Cables and hoses roll up and down in a loop beside a wafer robot's lift. They need a channel, which also carries the electronics.

Datum: the robot's axis and floor; the front is -y.

- Two pillars have inner faces at x = ±47, with holes for M3 at y = -63, heights 125 and 200.
- The loop fills x = ±40, y = -64 to -84. A moving clamp reaches y = -86 and x = 41.5.
- A fixed cable clamp inside takes M3 screws at x = -26 and -19, height 206.
- In front: a circuit board, 80 x 56, with holes on 70 x 46; a valve and a sensor, each with two holes 20 apart.
- The cover's inside radius is 122.5.
- Nothing may snag the cables. Light loads only.
- Build rate: 150 a year.

The loop wants a smooth trough, and the board wants a flat wall. One U of 2 mm 5052-H32 sheet gives both, laser-cut and bent twice; this alloy takes the 2 mm inside radius.

The U is 94 mm wide, to sit between the pillars, with legs 33 mm deep and 155 mm high. Its web lies from y = -90 to -88, so the moving clamp passes with 2 mm to spare, and the loop has 5 mm at each side, but 3 mm at the screws in the legs.

Sheet of 2 mm is too thin for good M3 threads. Holes of 4.2 mm take clinched parts instead: eight standoffs for board, valve and sensor, two nuts for the fixed clamp, and four nuts in the legs for screws through the pillars. The electronics' screws end in the standoffs, so none reaches into the trough. The nuts in the legs do stand in it, and the ends of their M3 x 20 screws reach 2 mm in. The moving clamp passes these with 1.5 mm to spare, so the screws must be no longer.

The board sits at height 120 and the valve and sensor above it at 175.

The loop runs out past the trough's upper and lower ends, where laser-cut edges left sharp could cut into the cables. So the sheet's outer edges are brushed round, by at least 0.2 mm, and the model has them so. The holes stay as cut, since the clinched parts need the metal at their rims to hold.

The model, in build123d:

```python
"""Harness guide."""

from functools import cache
from math import cos, radians, sin
from build123d import *

def grid(xs, ys):
    return [(x, y) for x in xs for y in ys]


BRUSHED_EDGE = 0.2  # on the sheet's outer edges, which the cables meet
PILLAR, PILLAR_W = (55, -63), 16
GUIDE_Y, GUIDE_T, GUIDE_Z, GUIDE_H, GUIDE_LEG = -90, 2, 60, 155, 33
GUIDE_W = 2 * PILLAR[0] - PILLAR_W
GUIDE_SCREWS_Z = (125, 200)
BOARD_Z = 120
BOARD_HOLES = grid((-35, 35), (-23, 23))
VALVE, SWITCH, VALVE_HOLES = (19, 175), (-18, 175), grid((0,), (-10, 10))
LOOP_R = 35
CLAMP_Z = 206
CLAMP_SCREWS = grid((-9, -16), (0,))
FRONT = (0, -1, 0)
RIGHT = (1, 0, 0)
HANGING = (Align.CENTER, Align.CENTER, Align.MAX)


def facing(normal, points):
    return [Plane(origin=p, z_dir=normal).location for p in points]


def moved(points, by=(0, 0), angle=0):
    c, s = cos(radians(angle)), sin(radians(angle))
    return [(by[0] + c * x - s * y, by[1] + s * x + c * y) for x, y in points]


def drilled(places, d, depth):
    with Locations(*places):
        Cylinder(d / 2, depth, align=HANGING, mode=Mode.SUBTRACT)


VALVE_SCREWS = moved(VALVE_HOLES, VALVE) + moved(VALVE_HOLES, SWITCH)
GUIDE_STANDOFFS, CLAMP_NUTS = moved(BOARD_HOLES, (0, BOARD_Z)) + VALVE_SCREWS, moved(CLAMP_SCREWS, (-LOOP_R, CLAMP_Z), 180)
CLINCH_D = 4.2  # for self-clinching M3 nuts and standoffs


@cache
def make_harness_guide():
    """A trough for the rolling loop; board, valve and vacuum sensor stand off its front, so that none of their screws reaches in.

    The origin is the middle of the web's front face at its lower edge: y = -90 from the robot's axis, and 60 over the floor.
    """
    with BuildPart() as guide:
        with BuildSketch() as section:
            Rectangle(GUIDE_W, GUIDE_LEG, align=(Align.CENTER, Align.MIN))
            with Locations((0, GUIDE_T)):
                Rectangle(GUIDE_W - 2 * GUIDE_T, GUIDE_LEG, align=(Align.CENTER, Align.MIN), mode=Mode.SUBTRACT)
            fillet(section.vertices().group_by(Axis.Y)[1], GUIDE_T)
            fillet(section.vertices().group_by(Axis.Y)[0], 2 * GUIDE_T)
        extrude(amount=GUIDE_H)
        lower, upright, upper = guide.edges().group_by(Axis.Z)
        fillet(lower + upper + upright.group_by(Axis.Y)[-1], BRUSHED_EDGE)  # before the holes, which stay as cut
        drilled(facing(FRONT, [(x, 0, z - GUIDE_Z) for x, z in GUIDE_STANDOFFS + CLAMP_NUTS]), CLINCH_D, GUIDE_T)
        drilled(facing(RIGHT, [(GUIDE_W / 2, PILLAR[1] - GUIDE_Y, z - GUIDE_Z) for z in GUIDE_SCREWS_Z]), CLINCH_D, GUIDE_W)
    return guide.part


result = make_harness_guide()
```
